On very dark carpet a robot's drop sensor can report a stair that isn't there. The owner then slides this part under the sensor from below, so that it sees a near surface. Datum: x along the travel from the sensor's axis, z above ground.
- Slot in the chassis floor: x −16.3 to 2.6, y ±4.0, z 15 to 17.4. The underside is recessed 0.6 around it.
- Sensor optics: x ±2.6, y ±3.4, lowest point z 19.0. Clear when open, covered when closed.
- A foam pad above, x −10.5 to −4, hangs down to z 17.7 when free, and may supply friction.
- It must not fall out, and is fitted from above.
- Moved by a fingertip, among dust.
- 300,000 a year.

The slot is 18.9 mm long. A slider of 13.3 mm leaves 5.6 mm of travel, with the slot's own ends as stops. Open, its edge stands at x −3, just clear of the optics. Closed, it reaches x 2.6 and covers them fully.

The slider is 7.6 mm wide, which gives 0.2 mm of play on each side. Above it a flange 9.8 mm wide lies on the chassis floor, so the part cannot drop through. The flange's top at z 18.6 passes 0.4 mm under the optics and presses the foam up by 0.9 mm. That friction holds any position without a spring or a detent. But only the soft foam keeps the slider down. A fingertip can lift it by more than 0.4 mm, and a square front edge on the flange would then meet the side of the optics, so that the slider catches before it closes. The top edge at x −3 therefore has a chamfer of 1 mm, which guides it under the optics at up to 1.4 mm of lift. A fingertip wider than the slot has pushed the slider's ribs level with the recessed underside after 0.9 mm. Closed, the chamfer still lies under the optics, at most 1.4 mm below them.

Three small ribs across the underside give the fingertip a hold. The shape has no undercuts, so it can be injection moulded in ABS in a plain two-part tool, parted under the flange. The ABS is white, not a dark grey to match the chassis: the sensor fails on dark carpet because too little infrared comes back, and a dark slider only 0.4 mm from its optics can do the same. Open, the white front edge stands close beside the optics, and must not send back enough light to hide a real stair. The first mouldings are to be tried over a drop with the slider open.

CAD program (CadQuery, mm):

```python
"""Shutter, moulded in white ABS, which sends the sensor's infrared back."""

import cadquery as cq

WALL = 2.4  # chassis and top shell
FLOOR = 15  # ground clearance
INSIDE = FLOOR + WALL
SHUTTER_FROM = -3
SHUTTER_L = 13.3
SHUTTER_W = 7.6
SHUTTER_LEAD = 1  # chamfer that guides a lifted slider under the sensor's optics

SHUTTER_X = SHUTTER_FROM - SHUTTER_L / 2

shutter = (
    cq.Workplane("XY", origin=(SHUTTER_X, 0, FLOOR + 0.2))
    .rect(SHUTTER_L, SHUTTER_W)
    .extrude(WALL - 0.2)
)
flange = (
    cq.Workplane("XY", origin=(SHUTTER_X, 0, INSIDE))
    .rect(SHUTTER_L, SHUTTER_W + 2 * 1.1)
    .extrude(1.2)
    .faces(">Z")
    .edges(">X")
    .chamfer(SHUTTER_LEAD)
)
ribs = (
    cq.Workplane("XY", origin=(0, 0, FLOOR - 0.3))
    .pushPoints([(-6 - 2.4 * k, 0) for k in range(3)])
    .slot2D(6, 1.1, 90)
    .extrude(0.6)
)

result = shutter.union(flange).union(ribs)
```
